In a drawing robot this part holds a felt pen upright, slides with it, and is lifted by a cam. Heights are from the floor at the loading position, with the pen axis as x = y = 0. The guide's bore tapers from 16.9 mm at z = 7 to 17.54 mm at z = 40.3. Its top is slotted 4.1 mm wide at 30° from x, and 2.2 mm wide toward -y. The cam spans x = 9.5 to 13, turns about y = 17, and its top is at z = 32.5. A light beam crosses a 3.1 mm gap at y = -14.6, z = 31.7, and must clear after 2.5 mm of lift. A lower grip ring with a 15.1 mm spigot is fixed for good into the foot at z = 9.5. Two round-sided motors leave 20.5 mm between them in y at z = 40.8, and 13.7 mm at z = 48.3. Travel is 2.3 mm down and 5.5 up, under a board at z = 64.9. Barrels are 8 to 10 mm; a child may push with 30 N. Yearly need: 10,000.

It must slide dry, spring and bear a shove, which is acetal's ground. One moulding does all three jobs.

The body tapers at 0.55° like the guide, so the mould's draft costs no fit: play is 0.24 mm at the loading height. Its wall starts at 1 mm at the foot, whose 14.7 mm bore leaves 0.2 mm a side to melt when the grip ring is welded in.

Above, six fingers 1 mm thick close to 6 mm at z = 56.5. A 10 mm barrel bends each by 2 mm over 18 mm: about 3 × 1 × 2 / (2 × 18²) = 1% strain. They narrow upward to pass between the motors.

A solid arm, 3.6 x 5 mm, leaves by the angled slot and turns to lie over the cam. With 30 N there, its root takes 288 N mm of bending and 273 of twist, about 38 MPa. Toward -y, a 1.2 mm flag ends at z = 29.2, so it clears the beam after 2.5 mm.

The model, in FreeCAD:

```python
"""Pen sleeve."""

import FreeCAD as App
import Part
from FreeCAD import Vector
from math import cos, radians, sin, tan

DRAFT = 0.6
SLIDE_DRAFT = 0.55
SLEEVE_D, SLEEVE_WALL, SLEEVE_Z, SHOULDER_Z, PEN_BORE = 17.2, 1, 9.5, 35.3, 11.6
FINGERS = 6
FINGER_T = 1
SLIT = 1.2
KNEE_D = 8.4
UPPER_FINGERS = (38.5, 52, 56.5, 58.8, 6)
CAM_LOAD = 6
CAM_X = 9.5
CAM_T = 3.5
LIFT_Y = 17
LIFT_Z = 26.5
ARM_Z, ARM_W, ARM_T, ARM_ANGLE, ARM_REACH = LIFT_Z + CAM_LOAD, 3.6, 5, 30, 9.5
FLAG_T, FLAG_Z, FLAG_REACH = 1.2, 29.2, 17.2


def lean(height, draft=DRAFT):
    return abs(height) * tan(radians(draft))


def pad(x0, x1, y0, y1, root, tip):
    """A drafted block from z = root to z = tip, with these edges at its tip."""
    wires = []
    for z, g in ((root, lean(tip - root)), (tip, 0)):
        corners = [(x0 - g, y0 - g), (x1 + g, y0 - g), (x1 + g, y1 + g), (x0 - g, y1 + g), (x0 - g, y0 - g)]
        wires.append(Part.makePolygon([Vector(x, y, z) for x, y in corners]))
    return Part.makeLoft(wires, True, True)


def sleeve_d(z):
    return SLEEVE_D + 2 * (z - SHOULDER_Z) * tan(radians(SLIDE_DRAFT))


def finger_section(root, knee, ridge, top, grip_d):
    """Up the outside of a finger, and down its inside."""
    r, bend = PEN_BORE / 2, KNEE_D / 2
    return [(r + FINGER_T, root), (bend + FINGER_T, knee), (bend + FINGER_T - 0.1, top), (bend + FINGER_T - 0.6, top), (grip_d / 2, ridge), (bend, knee), (r, root)]


def finger_slits(root, top):
    slit = pad(2, PEN_BORE / 2 + 2, -SLIT / 2, SLIT / 2, top + 1, root)
    return [slit.rotated(Vector(0, 0, 0), Vector(0, 0, 1), (i + 0.5) * 360 / FINGERS) for i in range(FINGERS)]


foot, shoulder = sleeve_d(SLEEVE_Z) / 2, SHOULDER_Z - 0.8
inside, rail = foot - SLEEVE_WALL, CAM_X + CAM_T / 2
elbow = rail * tan(radians(ARM_ANGLE))


def arm_wire(z, inset):
    """Outline of the arm at height z: out from the sleeve, round the elbow and along y."""
    w, end = ARM_W / 2 - inset, LIFT_Y + ARM_REACH - inset
    a, half = radians(ARM_ANGLE), radians(90 - ARM_ANGLE) / 2
    across = Vector(-sin(a), cos(a), 0) * w
    start = Vector((inside + inset) * cos(a), (inside + inset) * sin(a), z)
    centre = Vector(rail, elbow, z)
    bend_start, bend_end = centre - across, centre + Vector(w, 0, 0)
    bend = Part.Arc(bend_start, centre + Vector(w * cos(half), -w * sin(half), 0), bend_end)
    sides = Part.makePolygon([
        bend_end,
        Vector(rail + w, end, z),
        Vector(rail - w, end, z),
        Vector(rail - w, elbow + w * tan(half), z),
        start + across,
        start - across,
        bend_start,
    ])
    return Part.Wire([bend.toShape()] + sides.Edges)


section = [(inside, SLEEVE_Z), (foot, SLEEVE_Z), (SLEEVE_D / 2, SHOULDER_Z), *finger_section(*UPPER_FINGERS),
           (inside - lean(shoulder - SLEEVE_Z, SLIDE_DRAFT), shoulder), (inside, SLEEVE_Z)]
profile = Part.Face(Part.makePolygon([Vector(x, 0, z) for x, z in section]))
sleeve = profile.revolve(Vector(0, 0, 0), Vector(0, 0, -1), 360)
sleeve = sleeve.cut(finger_slits(UPPER_FINGERS[0], UPPER_FINGERS[3]))

added = []
for z in (ARM_Z, ARM_Z + ARM_T):
    added.append(Part.makeLoft([arm_wire(SHOULDER_Z, 0), arm_wire(z, lean(z - SHOULDER_Z))], True, True))
added.append(pad(-FLAG_T / 2, FLAG_T / 2, -FLAG_REACH, -inside - 0.3, SHOULDER_Z, FLAG_Z))

result = sleeve.fuse(added).removeSplitter()
Part.show(result)
```
